Between a keypad's two printed contact films goes a layer that keeps them apart until a key is pressed. That layer is yours. Coordinates are from the case centre, in mm.

- Contact pads: x ±9.75 and ±29.25; y 42.3, 22.5, 3, −16.5, −36 and −55.5. At x 29.25 a single pad at y −45.75 replaces the last two. A rubber nub 2 mm across presses each one.
- Permanent contact: four tracks, 2 apart, centred on x −3, y 52.5. A rubber bar 8.4 x 2.4 holds the films together there.
- Locating pins, 3.0 across: (±19.5, 32.4) and (0, −45.75).
- Screw bosses, 4.6 across: (±19.5, 12.75) and (±19.5, −26.25).
- The printed films are 0.075 thick and cover x ±40, y −64.5 to 55.

Light finger pressure must close a pad. We need 200,000 a year.

The gap sets how far the upper film must bend, so the spacer is thin: PET of 0.1 mm, die-cut flat to the printed films' outline.

Each pad gets a 6 mm hole. That leaves 2 mm of free film all round the 2 mm nub, over which it dips the 0.1 mm to the lower pad.

At the permanent contact, a notch runs in from the rear edge, 8.4 mm wide and 4.5 mm deep. The bar is as wide as the notch and presses film on film.

Pin holes are 3.2 mm, for 0.1 mm of play a side, because the pins locate the layer. Boss holes are 5.6 mm, so the bosses pass clear and never fight the pins.

CAD program (OpenSCAD, mm):

```openscad
// Spacer film.

$fn = 96;

PITCH = 19.5;
COLUMNS = [for (i = [0:3]) (i - 1.5) * PITCH];
ROWS = [42.3, for (i = [0:4]) 22.5 - i * PITCH];
LAYOUT = [["home", "tab", "mail", "calculator"],
          ["num lock", "divide", "times", "backspace"],
          ["seven", "eight", "nine", "minus"],
          ["four", "five", "six", "plus"],
          ["one", "two", "three"],
          ["zero", "space", "point"]];
ENTER = [COLUMNS[3], ROWS[4] - PITCH / 2];
KEYS = [
    for (row = [0:len(LAYOUT) - 1], column = [0:len(LAYOUT[row]) - 1]) [COLUMNS[column], ROWS[row]],
    ENTER
];
FILM_W = 80;
FILM_FRONT = -64.5;
FILM_REAR = 55;
FILM_R = 3;
SPACER_T = 0.1;
SPACER_HOLE = 6;
TAIL_X = 3;
FINGER_PITCH = 2;
FINGERS_X = [for (i = [0:9]) TAIL_X + (i - 4.5) * FINGER_PITCH];
LINK_X = (FINGERS_X[0] + FINGERS_X[3]) / 2;
LINK_Y = 52.5;
LINK_W = 8.4;
LINK_L = 4;
BOSS_HOLE = 5.6;
FIELD_SCREWS = [for (y = [ROWS[1], ROWS[3]], x = [-PITCH, PITCH]) [x, y - PITCH / 2]];
PIN_HOLE = 3.2;
FILM_PINS = [[-PITCH, (ROWS[0] + ROWS[1]) / 2], [PITCH, (ROWS[0] + ROWS[1]) / 2], [0, ENTER[1]]];

module holes(points, diameter) {
    for (p = points)
        translate(p)
            circle(d = diameter);
}

// The outline of the films, with holes for the pins and bosses.
module layer_outline(pin_hole) {
    difference() {
        translate([0, (FILM_FRONT + FILM_REAR) / 2])
            offset(r = FILM_R)
                offset(delta = -FILM_R)
                    square([FILM_W, FILM_REAR - FILM_FRONT], center = true);
        holes(FILM_PINS, pin_hole);
        holes(FIELD_SCREWS, BOSS_HOLE);
    }
}

module link_notch() {
    translate([LINK_X, FILM_REAR])
        square([LINK_W, 2 * (FILM_REAR - LINK_Y + LINK_L / 2)], center = true);
}

linear_extrude(SPACER_T)
    difference() {
        layer_outline(PIN_HOLE);
        holes(KEYS, SPACER_HOLE);
        link_notch();
    }
```
